We need 50 hollow shafts a year for the elbow of a surgical arm. Measured from the middle plane, two 35 × 47 × 7 mm ball bearings start 22.5 mm out, one on each side. The forearm hangs on two plates whose inner faces are at ±37 mm. Each has a 34 mm recess 1 mm deep and six M4 screws on a 27 mm circle. A rope drum with a 38 mm bore is screwed on from the minus side, its face at −2.5 mm, with six M4 and two 4 mm dowels on a 47 mm circle. It brings up to 70 N·m. A 6 mm cable has to enter from the side between +4 and +20 mm and leave through the plus end. The elbow turns 100° round this cable. Seen from the plus end, and counted anticlockwise from the middle of the cable's opening, the drum's screws start at 45°, its two opposite dowels at 135° and the plates' screws at 0°.

The shaft passes the drum's torque to both plates and lets a cable through its middle. It is turned from 303 stainless, which cuts freely and needs no plating on the bearing seats.

A 56 mm flange, 6 mm thick, takes the drum's screws and dowels. From there the body steps down from 38 to 35 mm at ±22.5 mm, so the inner rings have shoulders. Its ends at ±38 mm enter the plates' recesses by 1 mm and centre them.

The bore is 20 mm. The cable's opening, 16 mm long, removes nearly half of the tube there and makes it the weakest section. What remains is an open arc about 9 mm thick and 52 mm long, with J = 52 × 9³ / 3 = 12,600 mm⁴. Even if all 70 N·m passed through it, the shear would be 70,000 × 9 / 12,600 = 50 MPa, which 303 bears easily.

On sharp edges the cable would chafe as the elbow turns, so the opening's are rounded, to a 0.5 mm radius inside and 0.4 mm outside. Outside, the lower edge stands only 0.5 mm above the flange, which leaves no room for more. The opening's corners have a 2 mm radius, so that each round runs on smoothly past them.

The part in CadQuery (millimetres):

```python
"""Elbow shaft."""

import math
import cadquery as cq

PITCH = {4: 0.7}
LEAD_IN = 0.5
EDGE = 0.3
TIGHT = 0.01
SLIP = 0.05

# shielded ball bearing 61807-2Z, 35 x 47 x 7
BEARING_BORE = 35
BEARING_OUTSIDE = 47
land = int(0.3 * (BEARING_OUTSIDE - BEARING_BORE))
seat = (BEARING_BORE + min(TIGHT, BEARING_BORE / 1000)) / 2
shoulder = (BEARING_BORE + land) / 2 - SLIP / 2
pilot = (BEARING_BORE - 1 - SLIP) / 2

PIN_D = 4
UPPER_IN = 22.5
YOKE_IN = 37
end = YOKE_IN + 1

# elbow hub
bore = 20 / 2
rim = 56 / 2
z = -2.5
thick = 6
top = z + thick
bolt_r = 23.5
end_bolt_r = 13.5
window = -45
gape = (4, 20)
corner = 2  # radius of the cable opening's corners
rounds = (0.5, 0.4)  # radii of its edges inside and out; the lower outer edge stands only 0.5 above the flange
DOWEL_ANGLE = 90  # two carry the drum's torque: they are tight in drum and flange, which are reamed together


def on_rim(spot, r):
    """Whether a spot lies on the cable opening's edge in the round face of radius r."""
    low, high = gape
    return spot.x > 0 and abs(math.hypot(spot.x, spot.y) - r) < 0.01 and low - 0.1 < spot.z < high + 0.1


profile = [
    (bore, LEAD_IN - end), (bore + LEAD_IN, -end),
    (pilot - EDGE, -end), (pilot, EDGE - end),
    (pilot, 2 - end), (seat, 3 - end), (seat, -UPPER_IN),
    (shoulder - EDGE, -UPPER_IN), (shoulder, EDGE - UPPER_IN), (shoulder, z),
    (rim - EDGE, z), (rim, z + EDGE),
    (rim, top - EDGE), (rim - EDGE, top),
    (shoulder, top), (shoulder, UPPER_IN - EDGE), (shoulder - EDGE, UPPER_IN),
    (seat, UPPER_IN), (seat, end - 3), (pilot, end - 2),
    (pilot, end - EDGE), (pilot - EDGE, end),
    (bore + LEAD_IN, end), (bore, end - LEAD_IN),
]
part = (
    cq.Workplane("XZ")
    .polyline(profile).close()
    .revolve(360, (0, 0, 0), (0, 1, 0))
    .rotate((0, 0, 0), (0, 0, 1), 180)  # the round faces' seams lie opposite the opening, clear of its rounded edges
)

# bolts and dowels in the flange
flange = cq.Workplane("XY", origin=(0, 0, z))
part = part.cut(flange.polarArray(bolt_r, -window, 360, 6).circle(4 / 2).extrude(thick))
part = part.cut(flange.polarArray(bolt_r, DOWEL_ANGLE - window, 360, 2).circle(PIN_D / 2).extrude(thick))

# tapped holes in both ends
for side in (1, -1):
    for d, depth in ((4, 8.5), (4 - PITCH[4], 8.5 + 2 * PITCH[4])):
        part = part.cut(
            cq.Workplane("XY", origin=(0, 0, side * end))
            .polarArray(end_bolt_r, 0, 360, 6)
            .circle(d / 2)
            .extrude(-side * depth)
        )

# the harness enters here
low, high = gape
opening = (
    cq.Workplane("XZ")
    .center((3 + 30) / 2, (low + high) / 2)
    .rect(30 - 3, high - low)
    .extrude(30, both=True)
    .edges("|Y").fillet(corner)
)
part = part.cut(opening)
for r, rounding in zip((bore, shoulder), rounds):  # so that it doesn't chafe
    part = part.edges().filter(lambda e: on_rim(e.positionAt(0.5), r)).fillet(rounding)

result = part
```
